- Two upright spindles carry rollers, and a stretched rubber band round both pulls their free lower ends together. This part keeps those ends apart.
- Datum: the underside of the rollers' hubs, z = 0. The spindles are 32 mm apart.
- Spindles: cross axles, 4.78 mm across, ending at z = -7.0 mm. Both turn, at about 60 rpm, by hand and dry.
- Below the part, a bush is pushed onto each spindle to keep it on. The bush needs at least 2.9 mm of spindle.
- The band runs at z = 15.5 mm and pulls each spindle toward the other with 5 N. The spindles' next bearing is at z = 36 mm.
- The rollers' tyres, 30.4 mm across, turn 1.5 mm above the hubs' underside.
- One a year, for a rover used indoors. It must slip on and off by hand.

As a beam between its two bearings, each spindle passes about 5 x 20.5 / 38 = 2.7 N to this part. That is a light push along a short bar, so room decides the shape. Seven millimetres of spindle less 2.9 for the bush leaves 4.1 mm, and the bar is 3.9 mm thick.

It is 7.4 mm wide with round ends and has five holes at 8 mm pitch. The outer two take the spindles. All have counterbores of 6.0 x 0.8 mm at both faces, which leaves 2.3 mm of full bearing length. Across a hole about 7.8 mm² remains, so the stress is 2.7 / 7.8 = 0.35 MPa.

The bar is printed flat in resin. Its holes are 5.0 mm and are left as printed. The 0.2 mm of play does no harm, because the band always pulls the spindles against the same side, and it lets the bar slip on easily.

The part in CadQuery (millimetres):

```python
"""Stay: length along X, origin in the middle of the bar, which lies 2.05 below the underside of the rollers' hubs."""

import cadquery as cq

PITCH = 8.0
COUNTERBORE_H = 0.8
ARM_W, THIN = 7.4, 3.9  # round-ended arms
STAY_HOLE_D = 5.0  # left as printed, with 0.2 of play on a spindle
ARM_COUNTERBORE = 6.0  # narrower than the standard 6.2, to leave a wall that prints

holes = 5

result = (
    cq.Workplane("XY")
    .slot2D((holes - 1) * PITCH + ARM_W, ARM_W)
    .extrude(THIN / 2, both=True)
    # the holes along Z, with a counterbore at each end
    .faces(">Z")
    .workplane(origin=(0, 0, 0))
    .rarray(PITCH, PITCH, holes, 1)
    .cboreHole(STAY_HOLE_D, ARM_COUNTERBORE, COUNTERBORE_H)
    .faces("<Z")
    .workplane(origin=(0, 0, 0))
    .rarray(PITCH, PITCH, holes, 1)
    .circle(ARM_COUNTERBORE / 2)
    .cutBlind(-COUNTERBORE_H)
)
```
